Field crews lose loose filler caps, so each of a spray tank's two caps is tethered to the collar round its neck, which takes 4,000 tethers a year. From the centre of the cap's flat top, the tether goes round a 20 mm breather neck with 2.3 mm of height under its flange, and reaches a 3 mm cross pin 63 mm out and 30 mm down, between ears 12.5 mm apart. The cap is 118 mm across, with eight grips round its rim and four fins that stand 5.4 mm above its top, between 40 and 56 mm from the centre. It turns twice and rises 12 mm as it comes off, and the tether must neither wind up nor hold it back, in sun and pesticide.

The strap has to flex at every filling and spring back clear of the thread, so it is moulded in TPU, already curved.

Its 20.6 mm eye is loose on the breather's neck, and at 2 mm thick it has 0.3 mm of height to spare. The eye therefore leaves the cap free to turn, but the band lies on the cap's top, only 2 mm high, in the way of the 5.4 mm fins. After about a tenth of a turn the first fin strikes it and drags it round, so on a cap with fins the tether winds up and holds the cap back. To arch the band over them is no sure cure, because the cap's 12 mm of rise pulls the soft band down towards them. The cap's designer is therefore asked to take all four fins off, flush with the top, which leaves it clear out to the rim; the eight grips remain to turn the cap by. The tether is drawn for that cap, and mustn't be fitted to one with fins. A 32 mm ring round the eye leaves 5.7 mm of material.

The band is 12 mm wide, to enter the ears with 0.25 mm a side. Past the cap's rim it swings out to about 75 mm from the centre before it returns to the pin. That bow holds the slack for the 12 mm of rise. The lower end thickens to a 6.8 mm eye with a 3.1 mm hole for the pin.

The part in build123d (millimetres):

```python
"""Cap strap."""

import math
from build123d import *

STRAP_W, STRAP_T, STRAP_EYE, STRAP_PIN = 12, 2, 20.6, (63, -30)


def tan(degrees):
    return math.tan(math.radians(degrees))


def bore(d, start, end, mode=Mode.SUBTRACT, d_end=None):
    """A round hole, or with Mode.ADD a boss, between two points."""
    axis = Vector(end) - Vector(start)
    plane = Plane(start, z_dir=axis)
    add(Solid.make_cone(d / 2, d_end / 2, axis.length, plane) if d_end else Solid.make_cylinder(d / 2, axis.length, plane), mode=mode)


def boss(d, start, end, draft=0.0):
    bore(d, start, end, Mode.ADD, draft and d - 2 * tan(draft) * (Vector(end) - Vector(start)).length)


pin_x, pin_z = STRAP_PIN
with BuildPart() as strap:
    with BuildSketch(Plane.XZ):
        with BuildLine():
            Polyline((50, 0), (9, 0), (9, STRAP_T), (50, STRAP_T))
            Bezier((50, STRAP_T), (77, STRAP_T), (83, pin_z - 1), (pin_x + 2, pin_z - 1))
            Line((pin_x + 2, pin_z - 1), (pin_x + 2, pin_z + 1))
            Bezier((pin_x + 2, pin_z + 1), (80, pin_z + 1), (75.5, 0), (50, 0))
        make_face()
        with Locations(STRAP_PIN):
            Circle(3.4)
            Circle(1.55, mode=Mode.SUBTRACT)
    extrude(amount=STRAP_W / 2, both=True)
    boss(32, (0, 0, 0), (0, 0, STRAP_T))
    bore(STRAP_EYE, (0, 0, 0), (0, 0, STRAP_T))

result = strap.part
```
